Background: a small frameless motor sits in a round can on top of a ball-screw drive. Its open end needs a closing part that also steadies the screw's tail.

Datum: the can's rim, on the screw's axis; heights are positive outward.

- Can: 50 mm bore, 55 mm outside, with four radial M3 screw holes at −5 mm, 90° apart.
- The stator's outer edge ends at −12 mm and must be kept from moving out.
- A locknut, 18 mm across, turns up to −10 mm. Beyond −9 mm the shaft is 8 mm in diameter.
- The tail runs in an 8 × 16 × 5 ball bearing, which must come off with this part.
- A brake, 48 mm across, or a sensor board stands on the outer face at +2 mm. Four M3 fixings lie on a 38 mm circle, at 45° to the radial holes. Brake torque: 2 N m.
- Removable with hand tools. 160 a year.

One turned piece of 6061-T6 keeps the bearing in line with the can, because its spigot and the bearing's seat are cut about the same axis.

A 49.97 mm spigot slides into the can, and a 2 mm flange rests on its rim. The spigot ends in a skirt with a 46 mm bore that reaches −11.8 mm and can touch the stator at its outer edge only. The locknut turns inside that bore. The skirt stops 0.2 mm short of the stator, because one that reached −12 mm would touch down at the same nominal height as the flange, and a stator that stood 0.1 mm high would hold the flange 0.1 mm off the rim. With the gap the flange seats, and the stator has only about 0.2 mm of play.

The bearing is pressed into a 15.99 mm seat from outside, against a lip with a 13 mm bore. It lies 0.5 mm below the face, so the brake can't touch it, and the lip draws it off with the shield.

Four radial M3 threads match the can, and four through threads take brake or board. With two screws at 19 mm radius, the brake loads each with 2 / (2 × 0.019) = 53 N. Eight 7 mm vents fit between the threads and take out weight. The brake covers them, so they pass air only under a sensor board.

The part in FreeCAD (millimetres):

```python
"""End shield. z points outward along the screw's axis; the can's rim is at z = 266."""

from math import cos, radians, sin

import FreeCAD as App
import Part
from FreeCAD import Vector

RING_PRESS = 0.01
TAIL_SEAT = 16 - RING_PRESS  # for bearing 688, whose inner ring slides on the screw
STATOR_D = 50
STATOR_Z = 231
STATOR_LENGTH = 23
STATOR_PLAY = 0.2  # under the skirt, so that the flange is sure to seat on the can's rim
CAN_D = 55
CAN_TOP = 266
SHIELD_Z = 257
SHIELD_TOP = 268
RADIAL_Z = 261
TAIL_WIDTH = 5
TAIL_SUNK = 0.5
POST_X = 19
PITCH = {3: 0.5}


def polar(r, angle):
    return r * cos(radians(angle)), r * sin(radians(angle))


def spin(outer, inner=()):
    """Revolves about z; outer and inner are (diameter, z), both with z rising."""
    inner = list(inner) or [(0, outer[0][1]), (0, outer[-1][1])]
    points = [Vector(d / 2, 0, z) for d, z in [*outer, *inner[::-1]]]
    if points[0] != points[-1]:
        points.append(points[0])
    return Part.Face(Part.makePolygon(points)).revolve(Vector(0, 0, 0), Vector(0, 0, 1), 360)


def tapped(m, at, along, depth):
    """A blind tapped hole, with the drilled core's point below the thread."""
    core, deep = round(m - PITCH[m] + 0.01, 1), depth + 3 * PITCH[m]
    tool = spin([(m, -0.5), (m, depth), (core, depth), (core, deep)], [(0, -0.5), (0, deep + 0.3 * core)])
    tool.Placement = App.Placement(at, App.Rotation(Vector(0, 0, 1), along))
    return tool


def through(d, angle):
    """A hole through the shield, along z."""
    return Part.makeCylinder(d / 2, SHIELD_TOP - SHIELD_Z + 1, Vector(*polar(POST_X, angle), SHIELD_Z - 0.5))


def make_end_shield():  # its skirt keeps the stator on its shoulder, but for a little play
    skirt, seat = STATOR_Z + STATOR_LENGTH + STATOR_PLAY, SHIELD_TOP - TAIL_WIDTH - TAIL_SUNK
    outer = [(STATOR_D - 1, skirt), (STATOR_D - 0.03, skirt + 0.5), (STATOR_D - 0.03, CAN_TOP), (CAN_D, CAN_TOP), (CAN_D, SHIELD_TOP - 0.5), (CAN_D - 1, SHIELD_TOP)]
    inner = [(46, skirt), (46, SHIELD_Z), (28, SHIELD_Z), (28, seat - 1.5), (13, seat - 1.5), (13, seat), (TAIL_SEAT, seat), (TAIL_SEAT, SHIELD_TOP - 0.4), (TAIL_SEAT + 0.8, SHIELD_TOP)]
    piece = spin(outer, inner)
    radial = [tapped(3, Vector(*polar(STATOR_D / 2, a), RADIAL_Z), -Vector(*polar(1, a), 0), 7) for a in range(0, 360, 90)]
    axial = [through(3, a) for a in range(45, 360, 90)]
    vents = [through(7, 22.5 + a) for a in range(0, 360, 45)]
    return piece.cut(radial + axial + vents)


result = make_end_shield()
Part.show(result)
```
